- **Purpose:** carries the head of a thin brace where it enters the underside of a foam tailplane, so that the rod doesn't punch into the foam.
- **Tailplane:** flat, 9 mm thick, EPP foam of 30 kg/m³, which crushes at roughly 0.15 MPa.
- **Brace:** a round carbon rod of 1.5 mm, rising to the tailplane at 23.6° from its face. Datum is the point where the rod's axis meets that face; X points along the face, the way the rod leans.
- **Load:** 3 N along the rod, pull or push, from the tail's air load at 9 m/s.
- **Surroundings:** dry outdoor air; mass at the tail is unwelcome.
- **Quantity:** two an airplane, 10 a year.

On its own end area of 1.8 mm² the rod would press with 3 / 1.8 = 1.7 MPa, over ten times what the foam bears. The load has to spread.

A plate of 16 x 12 mm with 4 mm corners offers about 178 mm². The part of the load square to the face, 3 × sin 23.6° = 1.2 N, then presses with 7 kPa. The part along the face, 2.7 N, shears the glue by 15 kPa.

Plywood of 1.5 mm is stiff enough to do this, takes glue on both sides and weighs a fraction of a gram. The outline is laser-cut. The 1.55 mm hole is drilled through a slanted bush at the rod's angle, which gives the rod 1.5 / sin 23.6° = 3.75 mm of seat in a thin sheet.

The hole drifts 3.4 mm along X on its way through, so the plate reaches 10 mm ahead of the datum and 6 mm behind it.

CAD program (FreeCAD, mm):

```python
"""Brace pad. Takes a tail brace's head under the tailplane.

Drawn upside down: the origin is the datum, on the face that is glued to the foam; Z points down from the tailplane, X toward the brace's foot.
"""

import math
import FreeCAD as App
import Part
from FreeCAD import Vector

tail_brace = ((0, 427, -62), (118, 456, -9))   # the brace's ends in the airplane: foot in the fuselage, head under the tailplane
brace_hole = 1.55
brace_pad_l = 16
brace_pad_w = 12
brace_pad_heel = 6
ply = 1.5


def bore(mouth, way, depth, d):
    return Part.makeCylinder(d / 2, depth + 3, mouth - way * 3, way)


def seat_bore(at, way, thickness):
    """Mouth, direction and depth of a brace's slanted seat, which rises through a sheet from a point of its underside."""
    through, run_out = thickness / way.z, brace_hole / way.z
    return at + way * (through + run_out), way * -1, through + 2 * run_out


def pad_bore(rise, thickness):
    return seat_bore(Vector(), Vector(math.sqrt(1 - rise ** 2), 0, rise), thickness)


brace_pad_bore = pad_bore((Vector(*tail_brace[1]) - Vector(*tail_brace[0])).normalize().z, ply)

pad = Part.makeBox(brace_pad_l, brace_pad_w, ply, Vector(-brace_pad_heel, -brace_pad_w / 2, 0))
pad = pad.makeFillet(4, [e for e in pad.Edges if e.BoundBox.ZLength > ply / 2])
pad = pad.cut(bore(*brace_pad_bore, brace_hole))

result = pad
Part.show(result)
```
